This part carries a servo motor on a robot's gearbox; we need 2,000 a year. Measure from the mounting face, rearward positive.

- Gearbox: four M6 screws on a 95 mm circle at 45°, fitted from behind.
- Steel sleeve, pressed in from the rear: 54.06 mm across from 1.5 to 14 mm, a 57.5 mm head to 17 mm, a tail to 20 mm. An SB 58 snap ring holds the head. An O-ring seals in the bore ahead of it.
- Motor housing: starts at 26 mm with a 66.5 mm register bore; 78 mm round, flattened to 74 mm across the sides, and 80 mm over two flat decks 44 mm wide, with a 4.2 mm groove along the foot of each deck's edges. Four M4 tie screws at ±15.5, ±35.5 mm enter by 8 mm, a 3 mm dowel at 8.5, −36.5 mm by 4 mm.
- Winding: 59.4 mm across, from 22.8 mm back.

The pinion, 30 mm ahead of the face, brings 720 N sideways and 180 N of thrust either way. Room: 95 mm square.

A square flange, a body that follows the housing and a stepped bore suit a casting, and 2,000 a year pays for a steel die. A356 is cast with 1.5° of draft and 1.2 mm of stock on the machined faces.

The flange is 82 mm square and 10 mm thick. Flutes of 9 mm radius cut into the body make room for the M6 heads and washers.

Sleeve bore, spigot and joint face are turned in one chucking, so bearing and housing share an axis. The bore is 54 mm, then 58 mm from 14 mm on: the step stops the sleeve's head going forward, and a 59.2 mm groove takes the snap ring for thrust the other way. Behind 20 mm the bore opens to 62 mm, clear of the winding.

The spigot is 66.46 mm across and 3 mm long. The M4 threads are 9.5 mm deep for 8 mm of screw, and the dowel hole is 5 mm deep.

The model, in FreeCAD:

```python
"""Front shield."""

import FreeCAD as App
import Part
from FreeCAD import Vector
from math import acos, atan2, cos, degrees, hypot, radians, sin, tan

FLANGE, FLANGE_T, FLANGE_R = 82, 10, 8
BOLT_CIRCLE, BOLT_HOLE, FLUTE_R = 95, 6.6, 9  # four M6 screws into the robot's gearbox
BODY_D, BODY_FLATS, FLAT_BLEND = 78, 74, 15
DECK_W, DECK_H, DECK_R = 44, 80, 1
GROOVE_W, GROOVE_L, GROOVE_X, GROOVE_Y, RIDGE_R = 4.2, 5.2, 23.2, 32.4, 0.5  # along the foot of each deck
FRONT_SEAM_AT = 26
EDGE, LEAD_IN = 0.3, 0.5  # broken edges, and chamfers on seats
SLIP = 0.04
DRAFT, CAST_STOCK, CAST_R, PROUD = 1.5, 1.2, 1.5, 0.35  # the cast shields have draft, and stand proud of the housing
TIE_X = 15.5
TIE_Y = 35.5
TIE_TAP = 9.5
TIES = [(x * TIE_X, y * TIE_Y) for x, y in ((1, 1), (-1, 1), (-1, -1), (1, -1))]
DOWEL = (8.5, -36.5)
DOWEL_D = 3
DOWEL_DEPTH = 5
FRONT_SPIGOT_D = 66.5
FRONT_SPIGOT_L = 3
FRONT_ROOM_D = 62
M4_CORE = 3.3
TAP_SPARE = 1.2
SLEEVE_D = 54
SLEEVE_HEAD_AT = 14
SLEEVE_END_AT = 20
RING_AT = 17
RING_BORE = 58
RING_GROOVE_D = 59.2
RING_T = 1.5
RING_PLAY = 0.15


def polar(radius, angle):
    return radius * cos(radians(angle)), radius * sin(radians(angle))


def ring_of(diameter, count, first):
    """Points spaced evenly round a circle."""
    return [polar(diameter / 2, first + 360 * k / count) for k in range(count)]


BOLTS = ring_of(BOLT_CIRCLE, 4, 45)


def half_section(outline):
    """The face to revolve about z, from its corners as (diameter, z)."""
    points = [Vector(d / 2, 0, z) for d, z in outline]
    return Part.Face(Part.makePolygon(points + points[:1]))


def drilled(size, depth):
    """The corners of a blind hole that opens at z = 0, with its drill's point."""
    return [(0, 0), (size, 0), (size, -depth), (0, -depth - 0.3 * size)]


def tapped(size, core, depth):
    return [(0, 0), (size, 0), (size, -depth), (core, -depth), *drilled(core, depth + TAP_SPARE)[2:]]


def hole_shape(outline):
    """A turned body, to be taken out of a piece at each of its places."""
    return half_section(outline).revolve(Vector(0, 0, 0), Vector(0, 0, 1), 360)


def middle(edge):
    return edge.valueAt((edge.FirstParameter + edge.LastParameter) / 2)


def edges_at(part, z0, z1, d0, d1):
    """The edges whose middles lie between two heights, and between two diameters."""
    return [edge for edge in part.Edges for x, y, z in [middle(edge)]
            if z0 - 0.01 < z < z1 + 0.01 and d0 < 2 * hypot(x, y) < d1]


def closed_outline(corners, grow, z):
    """A wire with four like quarters, offset outward by grow.

    The first quarter's arcs are (x, y, radius, first, last): the angles are those of the
    outward normal, and a hollow arc has a negative radius. Lines join the arcs.
    """
    arcs = []
    for sx, sy in ((1, 1), (-1, 1), (-1, -1), (1, -1)):
        quarter = []
        for x, y, radius, first, last in corners:
            steps = [polar(radius + grow, angle) for angle in (first, (first + last) / 2, last)]
            quarter.append([Vector(sx * (x + u), sy * (y + v), z) for u, v in steps])
        arcs += quarter if sx == sy else [arc[::-1] for arc in reversed(quarter)]
    edges = []
    for before, arc in zip(arcs[-1:] + arcs[:-1], arcs):
        if before[2].distanceToPoint(arc[0]) > 1e-6:
            edges.append(Part.LineSegment(before[2], arc[0]).toShape())
        edges.append(Part.Arc(*arc).toShape())
    return Part.Wire(edges)


def body_outline():
    """The section that housing and shields share: a round with two side flats and two undercut decks."""
    blend_off = BODY_D / 2 - FLAT_BLEND
    blend_at = degrees(acos((BODY_FLATS / 2 - FLAT_BLEND) / blend_off))

    low, high = GROOVE_Y - GROOVE_L / 2, GROOVE_Y + GROOVE_L / 2
    reach = GROOVE_W / 2 + RIDGE_R
    ridge_off, groove_off = BODY_D / 2 - RIDGE_R, hypot(GROOVE_X, low)
    ridge_at = degrees(atan2(low, GROOVE_X)
                       - acos((ridge_off**2 + groove_off**2 - reach**2) / (2 * ridge_off * groove_off)))
    ridge_x, ridge_y = polar(ridge_off, ridge_at)
    ridge_end = degrees(atan2(low - ridge_y, GROOVE_X - ridge_x))

    lip_x = DECK_W / 2 - RIDGE_R
    lip_at = -degrees(acos((GROOVE_X - lip_x) / reach))
    lip_y = high - reach * sin(radians(lip_at))

    return [(*polar(blend_off, blend_at), FLAT_BLEND, 0, blend_at),
            (0, 0, BODY_D / 2, blend_at, ridge_at),
            (ridge_x, ridge_y, RIDGE_R, ridge_at, ridge_end),
            (GROOVE_X, low, -GROOVE_W / 2, ridge_end, 0),
            (GROOVE_X, high, -GROOVE_W / 2, 0, lip_at),
            (lip_x, lip_y, RIDGE_R, lip_at, 0),
            (DECK_W / 2 - DECK_R, DECK_H / 2 - DECK_R, DECK_R, 0, 90)]


def drafted_body(z0, z1, seam):
    """A shield's part of the body, between two heights; it narrows upward."""
    outline = body_outline()
    wires = [closed_outline(outline, PROUD + (seam - z) * tan(radians(DRAFT)), z) for z in (z0, z1)]
    return Part.makeLoft(wires, True, True)


def front_casting():
    """The front shield as it leaves the die, which parts at the back of the flange."""
    seam, end = FRONT_SEAM_AT + CAST_STOCK, FRONT_SEAM_AT + FRONT_SPIGOT_L + CAST_STOCK
    core, room, spigot = SLEEVE_D - 2 * CAST_STOCK, FRONT_ROOM_D - 2 * CAST_STOCK, FRONT_SPIGOT_D + 2 * CAST_STOCK
    corner = [(FLANGE / 2 - FLANGE_R, FLANGE / 2 - FLANGE_R, FLANGE_R, 0, 90)]
    flange = Part.makeLoft([closed_outline(corner, -(FLANGE_T + CAST_STOCK) * tan(radians(DRAFT)), -CAST_STOCK),
                            closed_outline(corner, 0, FLANGE_T)], True, True)
    casting = flange.fuse(drafted_body(FLANGE_T, seam, FRONT_SEAM_AT)).removeSplitter()
    casting = casting.fuse(Part.makeCone(spigot / 2 + 0.2, spigot / 2, end - seam, Vector(0, 0, seam))).removeSplitter()
    # flutes make room for the washers
    flutes = [Part.makeCone(FLUTE_R, FLUTE_R + 0.5, seam - FLANGE_T, Vector(x, y, FLANGE_T)) for x, y in BOLTS]
    casting = casting.cut(flutes).removeSplitter()
    casting = casting.makeFillet(CAST_R, [edge for edge in edges_at(casting, FLANGE_T, FLANGE_T, BODY_FLATS, FLANGE - 1)
                                          if abs(middle(edge).y) < DECK_W / 2])
    casting = casting.makeFillet(CAST_STOCK, edges_at(casting, seam, seam, spigot, spigot + 1))
    shelf = SLEEVE_END_AT + CAST_STOCK
    casting = casting.cut(hole_shape([(0, -CAST_STOCK), (core, -CAST_STOCK), (core - 1, FLANGE_T), (core, shelf),
                                      (room - 1, shelf + 1), (room, end), (0, end)]))
    return casting.makeFillet(CAST_R, edges_at(casting, shelf + 1, shelf + 1, room - 1.1, room - 0.9))


FRONT_BORE_LINE = [(SLEEVE_D + 2 * EDGE, 0), (SLEEVE_D, EDGE), (SLEEVE_D, SLEEVE_HEAD_AT - LEAD_IN), (SLEEVE_D + 2 * LEAD_IN, SLEEVE_HEAD_AT),
                   (RING_BORE, SLEEVE_HEAD_AT), (RING_BORE, SLEEVE_END_AT - EDGE), (RING_BORE + 2 * EDGE, SLEEVE_END_AT), (FRONT_ROOM_D, SLEEVE_END_AT),
                   (FRONT_ROOM_D, FRONT_SEAM_AT + FRONT_SPIGOT_L)]
FRONT_SPIGOT_LINE = [(FRONT_SPIGOT_D - SLIP - 2 * LEAD_IN, FRONT_SEAM_AT + FRONT_SPIGOT_L), (FRONT_SPIGOT_D - SLIP, FRONT_SEAM_AT + FRONT_SPIGOT_L - LEAD_IN),
                     (FRONT_SPIGOT_D - SLIP, FRONT_SEAM_AT)]

beyond = 2 * FLANGE
shield = front_casting()
shield = shield.cut(hole_shape([(0, -5), (beyond, -5), (beyond, 0), *FRONT_BORE_LINE, *FRONT_SPIGOT_LINE, (beyond, FRONT_SEAM_AT),
                                (beyond, FRONT_SEAM_AT + 10), (0, FRONT_SEAM_AT + 10)]))
shield = shield.cut(Part.makeCylinder(RING_GROOVE_D / 2, RING_T + RING_PLAY, Vector(0, 0, RING_AT)))
shield = shield.cut([Part.makeCylinder(BOLT_HOLE / 2, FLANGE_T, Vector(x, y, 0)) for x, y in BOLTS])
tie_hole = hole_shape(tapped(4, M4_CORE, TIE_TAP))
shield = shield.cut([tie_hole.translated(Vector(x, y, FRONT_SEAM_AT)) for x, y in TIES])
shield = shield.cut(hole_shape(drilled(DOWEL_D, DOWEL_DEPTH)).translated(Vector(*DOWEL, FRONT_SEAM_AT)))

result = shield.removeSplitter()
Part.show(result)
```
